Design the plate that joins a table's legs to its rails from the inside. Use the butt line between leg and rail as datum.

The leg has two M5 threads 8 mm from that line, 40 mm apart in height, and a 5 mm pin hole midway between them. The rail has the same three holes 24 mm from the line on its side. Both inner faces are flush. The leg's face is flat for only 16 mm from the line and then curves toward the plate's side; the rail is 72 mm high.

When someone pushes the table sideways with 100 N, the joint sees up to 14.4 N m in the plane of the plate. It must not slip, or the table goes out of square. It stands in a dry laboratory and is visible from below. Each table has eight joints, which makes 120 plates a year.

A flat plate across the butt line does the job, so the questions are outline, thickness and slip. It is 46 x 56 mm and reaches 15 mm onto the leg, 1 mm short of the curve.

Four 5.5 mm holes on 32 x 40 mm take the screws. Two 5 mm holes on the centreline, 32 mm apart, take spring pins, which fix the position and carry the shear. One pin in each member cannot stop it turning, so its two screws hold the moment by friction: 14.4 N m / 40 mm = 360 N each. With friction of 0.15 that needs 2.4 kN of tension, which an M5 screw gives.

In 4 mm steel the weakest section, through a row of three holes, has a modulus of about 1,460 mm³, so the stress is 10 MPa.

I have the outline and screw holes laser cut. The pin holes are drilled in a jig, because their fit matters. Corners have a 4 mm radius, and the plate is tumbled and powder coated. A coat of 0.08 mm would close the pin holes by 0.16 mm, so they are plugged for it. It would also creep under the screws, which are so short that they would lose their tension and let the joint slip. So the plate's back is masked, and on its front a 10 mm circle round each screw hole; leg and rail must be bare under the plate too.

CAD program (build123d, mm):

```python
"""Joint plate. The origin is its middle, 8 mm from the butt line on the rail's side; z = 0 lies against leg and rail."""

from build123d import *

Z = Vector(0, 0, 1)
CLEAR = {3: 3.4, 4: 4.5, 5: 5.5}
DRILL_POINT = 0.3  # height of a 118 degree point, in diameters
JOINT_T = 4
JOINT_W = 46
JOINT_H = 56
JOINT_HOLES = (32, 40)
JOINT_PIN = 5
HOLES = []  # the holes to be drilled, which are the two for pins; the screw holes are laser cut


def across(width):
    return -width / 2, width / 2


def turned(outline, points=((0, 0, 0),), way=Z, mode=Mode.ADD):
    """An outline of (radius, distance) revolved about an axis through each point."""
    solid = Solid.revolve(Face(Wire.make_polygon([(r, 0, z) for r, z in outline])), 360, Axis.Z)
    with Locations(*[Plane(p, z_dir=way) for p in points]):
        add(solid, mode=mode)


def hole(points, way, wall, **sizes):
    turned([(0, 0), *wall], points, way, Mode.SUBTRACT)
    HOLES.extend({"at": Vector(p), "way": way, **sizes} for p in points)


def bottom(d, depth, through):
    return [(d / 2, depth), (0, depth + (0 if through else DRILL_POINT * d))]


def drilled(points, way, d, depth, through=True):
    hole(points, way, [(d / 2, 0), *bottom(d, depth, through)], d=d, depth=depth, through=through)


with BuildPart() as p:
    with BuildSketch():
        RectangleRounded(JOINT_W, JOINT_H, 4)
        with GridLocations(*JOINT_HOLES, 2, 2):
            Circle(CLEAR[5] / 2, mode=Mode.SUBTRACT)
    extrude(amount=JOINT_T)
    drilled([(x, 0, JOINT_T) for x in across(JOINT_HOLES[0])], -Z, JOINT_PIN, JOINT_T)

result = p.part
```
